Under a robot's wrist a tool flange turns on a gear reducer. A fixed ring round the flange must hold its lip seal, keeping dust and splashes out of the reducer. 200 a year.

Heights in mm from the reducer's output face, minus toward the tool:
- Reducer case: pilot 190 across from +3 to +8, then a flange 222 across, whose face is at +8. Eight holes for M8 on a 208 circle run up through it into the wrist; the same screws may hold the ring.
- Lip seal: 165 × 185 × 10, round the flange from -10 to 0.
- Tool flange: 165 across at the seal, with a rim of 194 from -18 to -13. It carries a zero mark at radius 93.
- Nothing may stand below -18, to stay clear of grippers.
- Fitters set the axis to zero by eye.

Everything here is concentric, so the ring is turned from C45 in one piece, then drilled, and its screw pockets are milled. A bore of 190 centres it on the reducer's pilot. Below that, 185 takes the seal, and a lip of 170, 2 mm thick, stops the seal from walking out toward the tool. The seal is pressed in from the reducer's side, where a chamfer of only 0.5 × 45° could cut its rubber. So its bore begins with a lead-in of 30° to the side, from 187.3 across at +2 to 185 at 0, and the seal still sits in the full bore over all its width.

The lowest part is bored 196 and surrounds the flange's rim with 1 mm of gap, so a jet doesn't strike the seal squarely. The outside is 208, with a flange of 230 × 9 that covers the reducer's.

The eight M8 go through that flange, and their heads stand in pockets 17 deep. The pockets open to the outside and also cut through the thin lower rim. Beside the seal they leave a 4 mm wall, which is enough since no tool load passes there. The ring's flange does carry that load, pressed between the reducer and the screw heads: the reducer hangs on these eight screws, so the tool must be off and the reducer propped before they are loosened. A 3 mm hole at radius 101 faces the flange's mark at zero.

CAD program (CadQuery, mm):

```python
"""Flange surround."""

import math
import cadquery as cq

SEAL_LEAD = (2, 30)              # depth and angle of the lead-in that a seal enters its bore by
CLEARANCE = {8: 9}
COUNTERBORE = {8: 15}

# The reducer that the surround sits round
FLANGE_TOP, CASE_D = 8, 190
CASE_BOLT_CIRCLE, CASE_BOLTS, CASE_BOLT_START, CASE_SCREW = 208, 8, 22.5, 8

RECESS_DEPTH, FLANGE_SPIGOT = 24, 2
FLANGE_SEAL = (165, 185, 10)

TOOL_FACE = FLANGE_SPIGOT - RECESS_DEPTH
SURROUND_TOP, SURROUND_LOW, SURROUND_FLANGE = FLANGE_TOP, TOOL_FACE + 4, 9
SURROUND_SEAL = -10
FLANGE_LOW = SURROUND_TOP - SURROUND_FLANGE
BODY_R, FLANGE_R = 208 / 2, 230 / 2
RECESS_R, RECESS_TOP = 196 / 2, SURROUND_LOW + 6
LIP_R = 170 / 2
CASE_R = CASE_D / 2
CHAMFER = 0.5

# The lead-in of the seal's bore, from its mouth down to the seal
SEAL_R, SEAL_MOUTH = FLANGE_SEAL[1] / 2, 2
LEAD, ANGLE = SEAL_LEAD
MOUTH_R = SEAL_R + LEAD * math.tan(math.radians(ANGLE))

OUTSIDE = [
    (BODY_R - CHAMFER, SURROUND_LOW),
    (BODY_R, SURROUND_LOW + CHAMFER),
    (BODY_R, FLANGE_LOW),
    (FLANGE_R - CHAMFER, FLANGE_LOW),
    (FLANGE_R, FLANGE_LOW + CHAMFER),
    (FLANGE_R, SURROUND_TOP - CHAMFER),
    (FLANGE_R - CHAMFER, SURROUND_TOP),
]
INSIDE = [
    (CASE_R + CHAMFER, SURROUND_TOP),
    (CASE_R, SURROUND_TOP - CHAMFER),
    (CASE_R, SEAL_MOUTH),
    (MOUTH_R, SEAL_MOUTH),
    (SEAL_R, SEAL_MOUTH - LEAD),
    (SEAL_R, SURROUND_SEAL),
    (LIP_R + CHAMFER, SURROUND_SEAL),
    (LIP_R, SURROUND_SEAL - CHAMFER),
    (LIP_R, RECESS_TOP + CHAMFER),
    (LIP_R + CHAMFER, RECESS_TOP),
    (RECESS_R, RECESS_TOP),
    (RECESS_R, SURROUND_LOW + CHAMFER),
    (RECESS_R + CHAMFER, SURROUND_LOW),
]

surround = cq.Workplane("XZ").polyline(OUTSIDE + INSIDE).close().revolve(360, (0, 0), (0, 1))

# case bolts
underside = cq.Workplane(cq.Plane((0, 0, SURROUND_LOW), (1, 0, 0), (0, 0, -1)))
surround = (
    surround.copyWorkplane(underside)
    .polarArray(CASE_BOLT_CIRCLE / 2, CASE_BOLT_START, 360, CASE_BOLTS)
    .cboreHole(CLEARANCE[CASE_SCREW], COUNTERBORE[CASE_SCREW], FLANGE_LOW - SURROUND_LOW)
)

# zero mark
MARK_X, MARK_R, MARK_DEPTH = 101, 3 / 2, 4
zero_mark = (
    cq.Workplane("XZ")
    .polyline([
        (0, SURROUND_LOW - 1),
        (MARK_R, SURROUND_LOW - 1),
        (MARK_R, SURROUND_LOW + MARK_DEPTH),
        (0, SURROUND_LOW + MARK_DEPTH + MARK_R / math.tan(math.radians(59))),
    ])
    .close()
    .revolve(360, (0, 0), (0, 1))
    .translate((MARK_X, 0, 0))
)

result = surround.cut(zero_mark)
```
